Inside a lamp's conical shade, one part has to hold everything to the neck. Datum: the shade's axis and rim plane, z up, x towards the neck.

- Neck: an M8 stud with flats 6.6 apart, facing ±y, through a 17 mm flat inside the shade. The flat's centre is at x = 51.1, z = 15.6, and it slopes down and outward at 44 degrees. A 15 mm washer and a nut clamp your part there; it must not turn.
- Lamp holder and reflector: hung from a level face at z = 22 by M3 screws at x = 0, y = ±4.5. With bulb and glass they weigh about 0.12 kg.
- Earth: an M3 screw at x = 30, same face.
- Aiming rod: 4 mm, crossing z = 1.5 at x = 56.5, its lower end leaning out 3 degrees. Hands push its tip, 75 mm down, with up to 15 N.
- The reflector's rim, at z = 2 to 3, has a 21 mm wide notch from x = 50.5 outward.

About 150 °C; 20,000 a year.

All the fixing points lie within 4.5 mm of one plane through the neck, so a single bent strap reaches them. It is mild steel, 2 mm thick and 17 wide: as wide as the shade's flat, and 2 mm clear each side in the reflector's notch.

From the level bridge at z = 22 it bends down along the shade wall, then folds back inward in a short tab square to the rod. The rod is brazed into a 4.1 mm hole there; 15 N at 75 mm is 1.1 N m, or about 130 MPa in the strip beside the hole. The neck hole is 8.2 × 6.7, so its flats stop the strap turning.

Two millimetres is thin for an M3 thread. The three screw holes are therefore extruded into collars, which makes the thread 3.2 mm long and saves loose nuts inside the shade. They are 4 mm across, because a hole pierced at 1.5 mm and opened to 2.75 for a forming tap gives up only 8 mm³ of steel. A collar of that width takes 8 above the sheet; one 5 mm across would take 16.

A multi-slide pierces, taps, shears and bends it from strip, with 1.6 mm inside radii and a 4 mm hole for the die's pilot. The rod's hole is drilled after bending, to hold its angle. Brass plating follows brazing.

The part in OpenSCAD (millimetres):

```openscad
// Carrier.

$fn = 96;

STUD_HOLE = 8.2;
KEYHOLE_W = 6.7;  // the stud's flats key the carrier
KEYHOLE_R = 1.8;
BRAZE_GAP = 0.1;
SHADE_D = 134;
SHADE_T = 0.7;
SLOPE = 44;
LIP_H = 2;
NECK_Z = 16.5;
FLAT_DEPTH = 0.6;
ROD_D = 4;
ROD_X = 56.5;
ROD_SPLAY = 3;
CARRIER_T = 2;
CARRIER_R = 1.6;
CARRIER_W = 17;
CARRIER_Z = 22;
CARRIER_FRONT = -8;
CARRIER_TAB = 5;
CARRIER_TAB_Z = 1.5;
CARRIER_COLLAR = 1.2;
CARRIER_COLLAR_D = 4;  // takes no more steel than the hole gives up
HOLDER_SCREW_Y = 4.5;
HEAD_EARTH_X = 30;
PILOT_X = 15;
PILOT_D = 4;
TAP_D = 3;  // M3
eps = 0.01;

// Directions in the XZ plane, as [x, z], of axes pitched about Y.
function x_dir(pitch) = [cos(pitch), -sin(pitch)];
function z_dir(pitch) = [sin(pitch), cos(pitch)];

// A place on the shade's rear wall, as [x, z].
function on_cone(z) = [SHADE_D / 2 - (z - LIP_H) / tan(SLOPE), z];

NECK_SEAT = on_cone(NECK_Z) - FLAT_DEPTH * z_dir(SLOPE);
ROD_SEAT = [ROD_X, CARRIER_TAB_Z];  // on top of the carrier's tab

// Puts children on a seat: z points out of it, x down its slope.
module on_seat(seat, pitch) {
    translate([seat.x, 0, seat.y]) rotate([0, pitch, 0]) children();
}

// A bent strip whose middle runs through corners in the XZ plane, every bend to the right.
module strip(corners, radius, thick, width) {
    last = len(corners) - 1;
    steps = ceil($fn / 4);
    runs = [for (i = [0 : last - 1])
        (corners[i + 1] - corners[i]) / norm(corners[i + 1] - corners[i])];
    sides = [for (run = runs) [-run.y, run.x]];
    angles = [for (run = runs) atan2(run.y, run.x) + 90];
    mitres = [for (i = [1 : last - 1])
        (sides[i - 1] + sides[i]) / (1 + sides[i - 1] * sides[i])];
    centres = [for (i = [1 : last - 1])
        corners[i] - mitres[i - 1] * (radius + thick / 2)];

    function bends(r) = [
        for (i = [0 : last - 2], k = [0 : steps])
            let (a = angles[i] + (angles[i + 1] - angles[i]) * k / steps)
            centres[i] + r * [cos(a), sin(a)]
    ];
    function edge(r, shift) = concat(
        [corners[0] + sides[0] * shift],
        bends(r),
        [corners[last] + sides[last - 1] * shift]
    );

    outer = edge(radius + thick, thick / 2);
    inner = edge(radius, -thick / 2);
    rotate([90, 0, 0])
        linear_extrude(width, center = true)
            polygon(concat(outer, [for (i = [len(inner) - 1 : -1 : 0]) inner[i]]));
}

// Where the line from p along dir meets the line through q with the given normal.
function meet(p, dir, q, normal) = p + dir * (((q - p) * normal) / (dir * normal));

// Front end of the bridge, the two bends, and the end of the rod's tab.
function carrier_corners() =
    let (
        leg = NECK_SEAT - (SHADE_T + CARRIER_T / 2) * z_dir(SLOPE),
        tab = ROD_SEAT - CARRIER_T / 2 * z_dir(-ROD_SPLAY),
        bridge = [CARRIER_FRONT, CARRIER_Z + CARRIER_T / 2]
    )
    [
        bridge,
        meet(leg, x_dir(SLOPE), bridge, z_dir(0)),
        meet(leg, x_dir(SLOPE), tab, z_dir(-ROD_SPLAY)),
        tab - CARRIER_TAB * x_dir(-ROD_SPLAY)
    ];

CARRIER_TAPS = [[0, -HOLDER_SCREW_Y], [0, HOLDER_SCREW_Y], [HEAD_EARTH_X, 0]];

// extruded collars, rooted in the middle of the bridge
module collars() {
    for (p = CARRIER_TAPS)
        translate([p.x, p.y, CARRIER_Z + CARRIER_T / 2])
            cylinder(d = CARRIER_COLLAR_D, h = CARRIER_T / 2 + CARRIER_COLLAR);
}

module keyhole() {
    on_seat(NECK_SEAT, SLOPE)
        translate([0, 0, -3])
            linear_extrude(3)
                offset(r = KEYHOLE_R)
                    square([STUD_HOLE - 2 * KEYHOLE_R, KEYHOLE_W - 2 * KEYHOLE_R], center = true);
}

module rod_hole() {
    on_seat(ROD_SEAT, -ROD_SPLAY)
        translate([0, 0, -(CARRIER_T + 0.3)])
            cylinder(d = ROD_D + BRAZE_GAP, h = CARRIER_T + 0.3 + eps);
}

module bridge_hole(p, d) {
    translate([p.x, p.y, CARRIER_Z - eps])
        cylinder(d = d, h = CARRIER_T + CARRIER_COLLAR + 2 * eps);
}

module carrier() {
    difference() {
        union() {
            strip(carrier_corners(), CARRIER_R, CARRIER_T, CARRIER_W);
            collars();
        }
        for (p = CARRIER_TAPS) bridge_hole(p, TAP_D);
        bridge_hole([PILOT_X, 0], PILOT_D);  // for the die's pilot
        keyhole();
        rod_hole();
    }
}

carrier();
```
